We need the shaft of a belt-driven rotary axis, 600 a year. All positions are from its rear end, and every part listed here has a 12 mm bore.

- 0 to 24.5 mm: belt pulley, with two M5 set screws at 90° to each other, 4.75 mm in.
- 24.5 to 33.1 mm: clamping collar, with two opposed M4 set screws at 28.3 mm.
- 33.5 to 41.5 mm: rear bearing.
- 68.5 to 76.5 mm: front bearing.
- From 77.5 mm: chuck adapter with a blind bore, 22.5 mm deep, and two opposed M5 set screws at 87.5 mm. One lines up with a pulley screw.

Pulley, collar and rear bearing slide on from the rear and must come off again after the screws have marked the shaft. The front bearing is pressed on lightly, the adapter firmly, since it carries the chuck.

The shaft turns at up to 50 rpm and passes 2.4 N m. A 50 N cutting force acts up to 83 mm in front of the front bearing's middle.

One plain diameter can't both slide in the rear bearing and grip the adapter, so the shaft has three: 11.988 mm up to 68.5 mm, 12.005 mm under the front bearing, and 12.024 mm in the adapter. They are ground between centres in one holding, which keeps them in line. Both ends have a 60° centre for this.

C45 bright bar is strong enough: 50 x 83 = 4,150 N mm on a 12 mm section gives 24 MPa. The length of 100 mm fills the adapter's 22.5 mm bore.

Set screws raise burrs, and these must not catch the parts that slide off. Under the pulley's and the adapter's screws there are flats, 0.5 mm deep and 8 mm long, which also take the torque. The collar's screws bear in a neck of 11.4 mm, 4 mm wide, so their marks stay 0.3 mm below the surface and the collar can be set at any angle.

The model, in CadQuery:

```python
"""Spindle."""

from math import cos, radians, sin, tan
import cadquery as cq

EDGE = 0.5  # lead-in on bores and shaft ends
BLOCK_L = 40
BEARING_W = 8
BEARING_FLANGE_T = 1.5
FRONT_PRESS = 0.005
SLIP = 0.012  # g6 under the rear bearing, the collar and the pulley, which all slide
PRELOAD_GAP = 0.4
SHIM_T = 1
TOOTH_FACE = 12
BIG_HUB_L = 9.5
BIG_SCREW_Z = 4.75
BIG_SCREW_ANGLES = (0, 90)
FLANGE_T = 1
SWAGE_H = 0.5
SPINDLE_D = 12
SPINDLE_L, FLAT_DEPTH, FLAT_L, CENTRE_HOLE_D = 100, 0.5, 8, 3
COLLAR_D = 18
COLLAR_L = 8.6
COLLAR_SCREW_Z = 3.8
NECK_D, NECK_W = 11.4, 4  # the collar's screws bear here, and their marks stay below the journal
SLEEVE_SCREW_Z = 10
SLEEVE_PRESS = 0.024  # p6 in H7: the fit centres the sleeve and bears the chuck's overhang, the screws lock it
TEETH_Z = BIG_HUB_L + SWAGE_H + FLANGE_T
PULLEY_L = TEETH_Z + TOOTH_FACE + FLANGE_T + SWAGE_H
BLOCK_Z = PULLEY_L + COLLAR_L + PRELOAD_GAP + BEARING_FLANGE_T
SHIM_Z = BLOCK_Z + BLOCK_L + BEARING_FLANGE_T
SLEEVE_Z = SHIM_Z + SHIM_T
NECK_Z = PULLEY_L + COLLAR_SCREW_Z
JOURNALS = [(SPINDLE_D - SLIP, 0, SHIM_Z - BEARING_W), (SPINDLE_D + FRONT_PRESS, SHIM_Z - BEARING_W, SLEEVE_Z), (SPINDLE_D + SLEEVE_PRESS, SLEEVE_Z, SPINDLE_L)]


def polar(r, angle):
    return r * cos(radians(angle)), r * sin(radians(angle))


def radial(r, angle, z):
    """A plane at radius r that looks away from the Z axis."""
    return cq.Plane(origin=(*polar(r, angle), z), xDir=(0, 0, 1), normal=(*polar(1, angle), 0))


def point_depth(d, point):
    return d / 2 / tan(radians(point / 2))


def plain_ring(d, bore, length):
    return cq.Workplane("XY").circle(d / 2).circle(bore / 2).extrude(length)


SPINDLE_FLATS = [(a, BIG_SCREW_Z + EDGE) for a in BIG_SCREW_ANGLES] + [(a, SLEEVE_Z + SLEEVE_SCREW_Z) for a in (0, 180)]
FLAT_R = SPINDLE_D / 2 - FLAT_DEPTH

rear, *steps, front = [(d / 2, z) for d, *ends in JOURNALS for z in ends]
centre_r, centre_depth = CENTRE_HOLE_D / 2, point_depth(CENTRE_HOLE_D, 60)
neck = plain_ring(COLLAR_D, NECK_D, NECK_W)
spindle = (
    cq.Workplane("XZ")
    .polyline([(0, centre_depth), (centre_r, 0), (rear[0] - EDGE, 0), (rear[0], EDGE), *steps, (front[0], SPINDLE_L - EDGE), (front[0] - EDGE, SPINDLE_L),
               (centre_r, SPINDLE_L), (0, SPINDLE_L - centre_depth)])
    .close()
    .revolve(360, (0, 0, 0), (0, 1, 0))
    .cut(neck.translate((0, 0, NECK_Z - NECK_W / 2)))
)
for angle, z in SPINDLE_FLATS:
    spindle = spindle.cut(cq.Workplane(radial(FLAT_R, angle, z)).rect(FLAT_L, SPINDLE_D).extrude(2 * FLAT_DEPTH))

result = spindle
```
